- The chest and stand-up collar of a waitress robot, as a shell; a steel frame inside carries all loads.
- Datum: the floor and the figure's vertical axis.
- Glued inside to a half ring of radius 99.4, 962 to 972 up, and to a disc of radius 79.9, 1,315 to 1,325 up. A belt of inside radius 102.6 is glued round it, up to 976.
- A 30 mm square shoulder bar crosses at 1,190. Beyond the shell, three screws on a 60 mm circle round its axis, with 10 mm heads, are put in from inside.
- Sleeves begin 163 out on each side.
- A neck of 64 mm diameter rises from 1,326 and must show in front.
- The back half is removable and meets this one on the plane through the axis.
- 150 a year, wiped daily.

The shell carries only itself and some trim, so it is 3 mm ABS, vacuum-formed and painted. It leaves the plug forward. Waist, chest and flared collar can therefore be one piece, though the shell narrows twice in height; the sides lean 3° to let go.

The inside radius is 99.5 mm at the waist and 80 mm at the throat, where the ring and disc are glued in and hold the shape. Between them the chest widens to about 324 mm outside, 1 mm short of each sleeve.

A half-round notch of 38 mm radius on each side, centred at 1,190 mm, lets the bar through. The screw heads reach 35 mm from its axis, so they pass too. The collar is routed to a V, from 1,384 mm at the sides down to about 1,332 mm in front, so that the neck shows.

CAD program (CadQuery, mm):

```python
"""Torso front."""

import math
import cadquery as cq

WALL = 3
SEAM = 0.18
DRAFT = 3  # the halves lean in from their side seams
OVERRUN = 10  # a forming plug runs on past the seam
WAIST_R = 99.5
TORSO_Z, COLLAR_TOP = 950, 1410
TORSO = [  # height, inside half width; then depth and two powers of fullness, for the front and for the back
    (925, WAIST_R, WAIST_R, 2, 2, WAIST_R, 2, 2),
    (976, WAIST_R, WAIST_R, 2, 2, WAIST_R, 2, 2),
    (998, 111, 103, 2, 2.2, WAIST_R, 2.3, 2.3),
    (1035, 132, 113, 2, 2.7, WAIST_R, 3, 3),
    (1082, 149, 127, 2, 3.3, WAIST_R, 3.9, 3.9),
    (1122, 155, 135.5, 2, 3.7, WAIST_R, 4.4, 4.4),
    (1156, 157, 138, 2, 3.9, WAIST_R, 4.5, 4.5),
    (1196, 157.5, 132.5, 2.05, 4, WAIST_R, 4.5, 4.5),
    (1235, 157.5, 117, 2.2, 3.9, WAIST_R, 4.5, 4.5),
    (1262, 156.5, 101, 2.3, 3.6, 95, 3.8, 3.8),
    (1276, 148, 93, 2.3, 3, 90, 3, 3),
    (1291, 118, 86, 2.1, 2.3, 84, 2.3, 2.3),
    (1308, 87, 80.5, 2, 2, 80, 2, 2),
    (1324, 80, 80, 2, 2, 80, 2, 2),
    (1352, 86, 86, 2, 2, 86, 2, 2),
    (1383, 98, 98, 2, 2, 98, 2, 2),
    (1435, 120, 120, 2, 2, 120, 2, 2),
]
COLLAR_V_Z, COLLAR_SIDE_Z, COLLAR_SIDE_X = 1330, 1384, 102
SHOULDER_Z = 1190
ARMHOLE_D = 76


def running(steps):
    """Distance covered at the start and after each step."""
    run = [0]
    for step in steps:
        run.append(run[-1] + step)
    return run


def step_at(run, along):
    """Index of the step that holds a distance along the run."""
    return min(sum(start <= along for start in run), len(run) - 1) - 1


def eased(rows, count):
    """Rows at even steps, on curves that pass through the given ones without overshoot."""
    steps = [math.dist(a[:2], b[:2]) for a, b in zip(rows, rows[1:])]
    rates = [[(v - u) / step for u, v in zip(a, b)] for a, b, step in zip(rows, rows[1:], steps)]
    slopes = [rates[0], *([2 * p * q / (p + q) if p * q > 0 else 0 for p, q in zip(a, b)] for a, b in zip(rates, rates[1:])), rates[-1]]
    run, out = running(steps), []
    for i in range(count):
        along = run[-1] * i / (count - 1)
        k = step_at(run, along)
        t, h = (along - run[k]) / steps[k], steps[k]
        out.append([(1 + 2 * t) * (1 - t) ** 2 * a + t * (1 - t) ** 2 * h * p + t * t * (3 - 2 * t) * b + t * t * (t - 1) * h * q for a, b, p, q in zip(rows[k], rows[k + 1], slopes[k], slopes[k + 1])])
    return out


def half_section(width, depth, p=2, q=2):
    """Half of a rounded section on +y, whose sides run out through the seam at the draft angle."""
    turns = [math.radians(k / 4) for k in range(361)]
    quarter = [(width * max(math.cos(t), 0) ** (2 / p), depth * math.sin(t) ** (2 / q)) for t in turns]
    lean = math.tan(math.radians(DRAFT))
    x, y = max(quarter, key=lambda point: point[0] + lean * point[1])
    side = [cq.Vector(x + lean * (y + OVERRUN), -OVERRUN), *(cq.Vector(*point) for point in quarter if point[1] >= y)]
    run = running((b - a).Length for a, b in zip(side, side[1:]))
    spots = [(step_at(run, run[-1] * k / 10), run[-1] * k / 10) for k in range(10)]
    right = [side[i] + (side[i + 1] - side[i]) * ((along - run[i]) / (run[i + 1] - run[i])) for i, along in spots]
    points = [*right, cq.Vector(0, depth), *(cq.Vector(-v.x, v.y) for v in reversed(right))]
    ways = [cq.Vector(-lean, way).normalized() * (run[-1] / 10) for way in (1, -1)]
    curve = cq.Edge.makeSpline(points, tangents=ways, parameters=list(range(21)), scale=False)
    return cq.Wire.assembleEdges([curve, cq.Edge.makeLine(points[-1], points[0])])


def torso_plug():
    rows = eased([row[:5] for row in TORSO], 40)
    return cq.Solid.makeLoft([half_section(*sizes).moved(cq.Location((0, 0, z))) for z, *sizes in rows])


def show_face(form):
    return max(form.Faces(), key=lambda face: face.Area())


def collar_cut():
    """What is trimmed off the collar: a V in front."""
    far = 1.3 * COLLAR_SIDE_X
    top = COLLAR_V_Z + 1.3 * (COLLAR_SIDE_Z - COLLAR_V_Z)
    return (
        cq.Workplane("XZ", origin=(0, -2 * OVERRUN, 0))
        .polyline([(-far, top), (0, COLLAR_V_Z), (far, top), (far, COLLAR_TOP + 40), (-far, COLLAR_TOP + 40)])
        .close()
        .extrude(-300)
        .edges("<Z")
        .fillet(12)
    )


def trim_box(low, high):
    return cq.Workplane(origin=low).box(*(b - a for a, b in zip(low, high)), centered=False)


armholes = cq.Workplane("ZY", origin=(0, 0, SHOULDER_Z)).circle(ARMHOLE_D / 2).extrude(200, both=True)

result = (
    cq.Workplane(obj=show_face(torso_plug()).thicken(WALL))
    .intersect(trim_box((-200, SEAM / 2, TORSO_Z), (200, 200, COLLAR_TOP + 1)))
    .cut(collar_cut())
    .cut(armholes)
)
```
